- Holds the rudder actuator in a submarine's flooded, welded stainless tail frame. Positions are from the actuator's axis. Its shaft points down, and heights count along it from the actuator's face, so "above" is toward the keel.
- Two bulkheads, 80 mm aft and 150 mm forward of the axis, hold the mount's ends. The forward one has a 204 mm bore, centred 20 mm to starboard of the axis and 98 mm above the actuator's face. The motor's pilot fills it, flush with the bulkhead's aft side.
- Actuator face: 136 mm across, with a 59.7 mm pilot, 7 mm high, and four M8 threads on an 84 mm circle at 45°.
- A crank sweeps over the mount, its underside 9 mm above the actuator's face. At neutral it points to port.
- Two 12 mm stop posts are fixed in the mount on a 50 mm radius, 71.2° either side of the crank's neutral line.
- The link pulls fore and aft with up to 4.2 kN, 37 mm above the actuator's face.
- Sea water.
- 6 a year.

Nothing may stand higher than the sweeping crank, so this is a flat plate with flush screws. At 8 mm thick it leaves 1 mm under the crank and still has depth for M8 countersinks.

The link's pull lies 33 mm above the plate's middle: 4.2 kN × 33 mm = 139 Nm. Across the pilot hole 120 mm of width remains. Even if one side took all the moment, the stress there would be 109 MPa.

A straight forward edge would touch the motor's pilot with no gap, and could keep the motor from seating. So that edge has a relief 2 mm deep and 100 mm wide, centred 20 mm to starboard of the axis. This leaves 80 mm to weld, where the same moment would give 162 MPa. That is the plate's worst case, and under the 205 MPa at which 316 yields.

The plate is 230 mm long, to reach both bulkheads, and 180 mm wide. It is laser-cut from 316, like the frame that it is welded into. A 60 mm hole centres the actuator, so its screws only clamp. Two 12.2 mm holes take the stop posts, which are plug-welded from behind and ground flush, because the actuator's face seats over them. Holes in the same plate put the stops in the right place without a jig.

The model, in build123d:

```python
"""Actuator mount. The origin is on the actuator's axis, in the plane of its face; x points to port, y forward and z down, toward the crank."""

import math
from collections import namedtuple
from build123d import *

FIT_UP = 0.1  # gap at a welded seat
RUDDER_RANGE = 30
PLANE_RANGE = 25
CRANK_R = 50
TILLER_R = 85
TAIL_TILLER_R = 70
HUB_WALL = 10
EYE_R = 13
STOP_D = 12
STOP_MARGIN = 3
PLATE_T = 10
MID_BULKHEAD_X = 1150
MOTOR_X = 1400
ACTUATOR_X = 1240
MOUNT_T = 8
MOUNT_SIDES = (-105, 75)
RELIEF_X, RELIEF_W, RELIEF_DEPTH = -20, 100, 2  # in the forward edge of the rudder's mount, clear of the motor's pilot
ACT_PILOT = 60
ACT_MOUNT_PCD = 84
OUTPUT_D = 25
CLEAR = {3: 3.4, 4: 4.5, 5: 5.5, 6: 6.6, 8: 9, 10: 11, 12: 13.5}
HIGH = (Align.CENTER, Align.CENTER, Align.MAX)
FLIP = Rot(180, 0, 0)


def sin(angle):
    return math.sin(math.radians(angle))


def bolt_circle(pcd, count, z=0, start=0, under=False):
    return [Rot(0, 0, start + 360 * k / count) * Pos(pcd / 2, 0, z) * (FLIP if under else Pos()) for k in range(count)]


Holes = namedtuple("Holes", "spots d depth through thread pitch sink counter ream", defaults=(True, 0, 0, 0, None, False))


def plain(spots, d, depth, through=True, ream=False):
    return Holes(spots, d, depth, through, ream=ream)


def sunk(spots, d, depth):
    return Holes(spots, CLEAR[d], depth, sink=2.24 * d)


def drill(*groups):
    """Cuts holes in the part that is being built."""
    for holes in groups:
        sizes = [(holes.d, holes.depth), *filter(None, (holes.thread, holes.counter))]
        for d, depth in sizes:
            with Locations(*[spot * Pos(0, 0, 1) for spot in holes.spots]):
                Cylinder(d / 2, depth + 1 + (holes.through and depth == holes.depth), align=HIGH, mode=Mode.SUBTRACT)
        if holes.d > 26 and not holes.through:
            with Locations(*[spot * Pos(0, 0, -holes.depth) for spot in holes.spots]):
                Cone(0, holes.d / 2, 0.3 * holes.d, align=HIGH, mode=Mode.SUBTRACT)
        if holes.sink:
            with Locations(*[spot * Pos(0, 0, 0.5) for spot in holes.spots]):
                Cone(0.5, holes.sink / 2 + 0.5, holes.sink / 2, align=HIGH, mode=Mode.SUBTRACT)


def plate(outline, thickness, *holes):
    with BuildPart() as part:
        extrude(outline, amount=thickness, dir=(0, 0, 1))
        drill(*holes)
    return part.part


ACT_MOUNT_SPOTS = bolt_circle(ACT_MOUNT_PCD, 4, start=45)
MOTOR_BULKHEAD_X = MOTOR_X - PLATE_T


def crank_travel(tiller, angle):
    return math.degrees(math.asin(sin(angle) * tiller / CRANK_R))


TILLERS = {"bow": (TILLER_R, PLANE_RANGE), "rudder": (TAIL_TILLER_R, RUDDER_RANGE), "stern": (TAIL_TILLER_R, PLANE_RANGE)}
CRANK_RANGES = {name: crank_travel(*tiller) for name, tiller in TILLERS.items()}
LINK_SIDES = {"bow": -1, "rudder": -1, "stern": 1}  # which way along an actuator's y its link runs


def stop_spots(travel):
    """Two lugs that the crank's flank meets just beyond its travel; in an actuator's axes."""
    hub = OUTPUT_D / 2 + HUB_WALL
    angle = travel + STOP_MARGIN + math.degrees(math.asin((hub + STOP_D / 2) / CRANK_R) - math.asin((hub - EYE_R) / CRANK_R))
    return [Rot(0, 0, side * angle) * Pos(CRANK_R, 0, MOUNT_T) for side in (1, -1)]


def mount_holes(travel, at=Pos()):
    return [sunk([at * Pos(0, 0, MOUNT_T) * spot for spot in ACT_MOUNT_SPOTS], 8, MOUNT_T), plain([at * spot for spot in stop_spots(travel)], STOP_D + 2 * FIT_UP, MOUNT_T)]


def mount_outline(name):
    aft, fore = MID_BULKHEAD_X + PLATE_T, MOTOR_BULKHEAD_X
    with BuildSketch() as sketch:
        with Locations((sum(MOUNT_SIDES) / 2, LINK_SIDES[name] * (ACTUATOR_X - (aft + fore) / 2))):
            Rectangle(MOUNT_SIDES[1] - MOUNT_SIDES[0], fore - aft)
        Circle(ACT_PILOT / 2, mode=Mode.SUBTRACT)
        if name == "rudder":
            with Locations((RELIEF_X, fore - ACTUATOR_X)):
                Rectangle(RELIEF_W, 2 * RELIEF_DEPTH, mode=Mode.SUBTRACT)
    return sketch.sketch


result = plate(mount_outline('rudder'), MOUNT_T, *mount_holes(CRANK_RANGES['rudder']))
```
